- Keeps swarf and coolant out of a motor's round socket until a plug goes on. It must not get lost, and must come off by hand.
- Socket, heights from the underside of its base: base 42 square and 3 thick, then a round shell 33 across up to 17.
- The base is held down by four M3 screws on a 32 square, each with a bonded seal 7.5 across under its head, which closes its hole. A tail 26 across goes through the surface below, and that joint also has to be sealed.
- That surface is only 42 to 44 wide. Beside it the motor lies at least 16 below the socket's base, and its side ends 43 from the socket's middle at a cut-back corner, where an open cap has room.
- With a plug on, it must stay clear of the plug.
- Oil and coolant, 40 C air, a warm motor.
- Two per motor, 40,000 a year.

The cap needs a tether and the socket needs a gasket, so I mould cap, strap and gasket as one piece of NBR. The socket's own screws trap it, and nothing can be lost.

The cup's bore is 32.4 mm behind its mouth and 32 at the lid, so it stretches 0.6 to 1 over the shell and grips. A 33.2 mm step at its mouth leads it on. It is 13.5 mm deep inside, just short of the 14 mm that the shell stands above its base. A tab on the lid, 8 mm wide, gives fingers a hold.

To come off, the 15 mm cup must rise over a rim 17 mm up, so the strap needs about 32 mm. It has 37, moulded in a loop that lets the open cap lie close by. It is 8 x 1.5 mm, blended by 2 mm radii at both ends, where it would tear first.

The gasket is 1.5 mm thick, with a 27 mm hole for the tail.

CAD program (build123d, mm):

```python
"""Dust cap, drawn mouth up: z = 0 is the outer face of its lid, and strap and gasket lie toward +x."""

import math
from build123d import *

THREADS = {3: (0.5, 2.5, 3.4), 4: (0.7, 3.3, 4.5), 6: (1, 5, 6.6)}
SOCKET_BASE = 42
SOCKET_CORNER = 3.5
SOCKET_SCREWS = 32
SOCKET_HOLE = 27
CAP_T = 1.5
CAP_D = 35.5
CAP_BORE = 32.4  # stretches over the socket
CAP_H = 15
CAP_LID_D = 38
STRAP_W = 8
CAP_MOUTH = (33.2, 2)  # the step that leads it on: bore, depth
CAP_TAB = (8, 6)  # to pull it off: width, reach
CAP_RING = (27, 31, 0.4)  # groove in the lid: bore, outside, depth
STRAP_NECK = 2.5  # flat at each end, where it blends into lid and gasket
STRAP_BLEND = 2
STRAP_RUN = [(2.5, 85), 6.5, (3, -170), 11, (3, 40)]  # from the lid to the gasket: a bend's radius and angle, or a length
SOCKET_HOLES = [(a * SOCKET_SCREWS / 2, b * SOCKET_SCREWS / 2) for a, b in ((1, 1), (-1, 1), (-1, -1), (1, -1))]


def half_section(points):
    """A section to revolve, from (radius, z) or (radius, z, corner radius)."""
    with BuildSketch(Plane.XZ) as section:
        Polygon(*[p[:2] for p in points], align=None)
        for r, z, corner in [p for p in points if len(p) == 3]:
            fillet(section.vertices().sort_by_distance((r, z, 0))[0], corner)
    return section.sketch


def socket_base(bore):
    """The gasket's square, which matches the socket's base, with a bore for the tail and four screw holes."""
    with BuildSketch() as base:
        RectangleRounded(SOCKET_BASE, SOCKET_BASE, SOCKET_CORNER)
        Circle(bore / 2, mode=Mode.SUBTRACT)
        with Locations(*SOCKET_HOLES):
            Circle(THREADS[3][2] / 2, mode=Mode.SUBTRACT)
    return base.sketch


def strap_stations():
    """The cap is built about its cup: where the strap's underside lies at the start of each run, and at the gasket's neck."""
    places = [Pos(CAP_LID_D / 2 + STRAP_NECK, 0, 0)]
    for run in STRAP_RUN:
        if isinstance(run, tuple):
            pivot = Pos(0, 0, strap_pivot(*run))
            places.append(places[-1] * pivot * Rot(0, -run[1], 0) * pivot.inverse())
        else:
            places.append(places[-1] * Pos(run, 0, 0))
    return places


def strap_pivot(radius, angle):
    return CAP_T / 2 + math.copysign(radius, angle)


CAP_GASKET = strap_stations()[-1] * Pos(STRAP_NECK + SOCKET_BASE / 2, 0, 0)

# Moulded with its strap bent as the open cap hangs
with BuildPart() as cap:
    with BuildSketch() as lid:
        Circle(CAP_LID_D / 2)
        Rectangle(CAP_LID_D / 2 + STRAP_NECK, STRAP_W, align=(Align.MIN, Align.CENTER))
        SlotOverall(CAP_LID_D / 2 + CAP_TAB[1], CAP_TAB[0], align=(Align.MAX, Align.CENTER))
        fillet(lid.vertices().filter_by(lambda v: abs(math.hypot(v.X, v.Y) - CAP_LID_D / 2) < 0.01 and abs(v.Y) > 1), STRAP_BLEND)
    extrude(amount=CAP_T)
    outer, inner, mouth, step = CAP_D / 2, CAP_BORE / 2, CAP_MOUTH[0] / 2, CAP_H - CAP_MOUTH[1]
    revolve(half_section([(inner - 0.2, CAP_T), (outer + 0.2, CAP_T), (outer, CAP_H), (mouth + 0.1, CAP_H), (mouth, step), (inner, step - 0.4)]), Axis.Z)
    bore, outside, deep = CAP_RING
    revolve(half_section([(bore / 2, 0), (bore / 2 + deep, deep), (outside / 2 - deep, deep), (outside / 2, 0)]), Axis.Z, mode=Mode.SUBTRACT)
    for place, run in zip(strap_stations(), STRAP_RUN):
        with BuildSketch(Plane(place * Plane.YZ.location)):
            Rectangle(STRAP_W, CAP_T, align=(Align.CENTER, Align.MIN))
        if isinstance(run, tuple):
            revolve(axis=Axis((place * Pos(0, 0, strap_pivot(*run))).position, (0, -run[1], 0)), revolution_arc=abs(run[1]))
        else:
            extrude(amount=run)
    with BuildSketch(Plane(CAP_GASKET)) as gasket:
        add(socket_base(SOCKET_HOLE))
        with Locations((-SOCKET_BASE / 2, 0)):
            Rectangle(STRAP_NECK, STRAP_W, align=(Align.MAX, Align.CENTER))
        fillet(gasket.vertices().filter_by(lambda v: abs(v.X + SOCKET_BASE / 2) < 0.01 and abs(v.Y) < STRAP_W), STRAP_BLEND)
    extrude(amount=CAP_T)

result = cap.part
```
